A side beam on a contest robot slides forward and comes back. This block keeps its rear end from being knocked sideways when it is home, and carries a small guard plate. Two a year.

Datum: the ledge's top face, at the beam's outer side face.
- Beam: its side face stands from 13 to 38 mm above the ledge. The end sweeps past the block on every return, at up to 0.4 m/s.
- Ledge: 3 mm sheet that ends 13 mm out from the beam. It has two 3.4 mm holes, 34 mm apart along the beam and 7 mm out, reachable from below.
- Guard plate: 2 mm thick, lying against the ledge's edge, with two 3.4 mm holes 21 mm apart at 28 mm height. They lie 5 and 26 mm behind the ledge's front hole.

Beam and cube weigh 2 kg; side knocks may reach 100 N. The beam must not rub in normal running.

Touched only now and then, and by an anodised beam, the block should be softer than the beam and slide well. Sintered PA12 does both, and at two a year it needs no tool.

It is a plain block, 44 mm long, 12.5 mm wide and 34 mm high. It fills the ledge up to 0.5 mm from the beam: close enough to catch it early, far enough not to rub. It faces the beam over 21 of its 25 mm of height. A 100 N knock spread over 44 x 21 mm is only 0.1 MPa.

The two upright edges on the beam's side have 1.5 mm chamfers, three times the gap, so a beam that returns slightly off line is led in and doesn't catch.

Two 2.3 mm pilot holes from below take tapping screws through the ledge. Two more in the outer face, 6 mm under the top, hold the guard plate. No inserts or nuts are needed.

CAD program (build123d, mm):

```python
"""Beam guide, in the robot's coordinates: x runs to the rear along the beam, y from the ledge's edge toward the beam, z up.
The ledge's top face is z = 259, the beam's outer side face y = -205."""

from build123d import *

TAPPING_PILOT = 2.3
CARRIAGE_TOP = 13
TUBE_W = 20
LEDGE_Y = -218
BEAM_Y = -195
BEAM_Z = 272
LEDGE_Z = BEAM_Z - CARRIAGE_TOP
GUIDE_X, GUIDE_TOP, GUIDE_SCREWS = (156, 200), 293, (166, 187)
Y = Vector(0, 1, 0)
Z = Vector(0, 0, 1)
ON = (Align.CENTER, Align.CENTER, Align.MIN)
CUT = Mode.SUBTRACT


def aim(at, way, x=None):
    """A place whose z points along way."""
    return Location(Plane(at, x_dir=x, z_dir=way))


def block(xs, ys, zs, mode=Mode.ADD):
    with Locations((sum(xs) / 2, sum(ys) / 2, sum(zs) / 2)):
        Box(abs(xs[1] - xs[0]), abs(ys[1] - ys[0]), abs(zs[1] - zs[0]), mode=mode)


def rods(starts, way, d, length, mode=Mode.ADD):
    with Locations(*[aim(p, way) for p in starts]):
        Cylinder(d / 2, length, align=ON, mode=mode)


def bores(starts, way, d, depth):
    rods(starts, way, d, depth, CUT)


def at_z(points, z):
    return [(x, y, z) for x, y in points]


GUIDE_HOLES = [(x, LEDGE_Y + 6) for x in (GUIDE_X[0] + 5, GUIDE_X[1] - 5)]

with BuildPart() as guide:
    block(GUIDE_X, (LEDGE_Y, BEAM_Y - TUBE_W / 2 - 0.5), (LEDGE_Z, GUIDE_TOP))
    chamfer(guide.edges().filter_by(Axis.Z).group_by(Axis.Y)[-1], 1.5)
    bores(at_z(GUIDE_HOLES, LEDGE_Z), Z, TAPPING_PILOT, 10)
    bores([(x, LEDGE_Y, GUIDE_TOP - 6) for x in GUIDE_SCREWS], Y, TAPPING_PILOT, 9.5)

result = guide.part
```
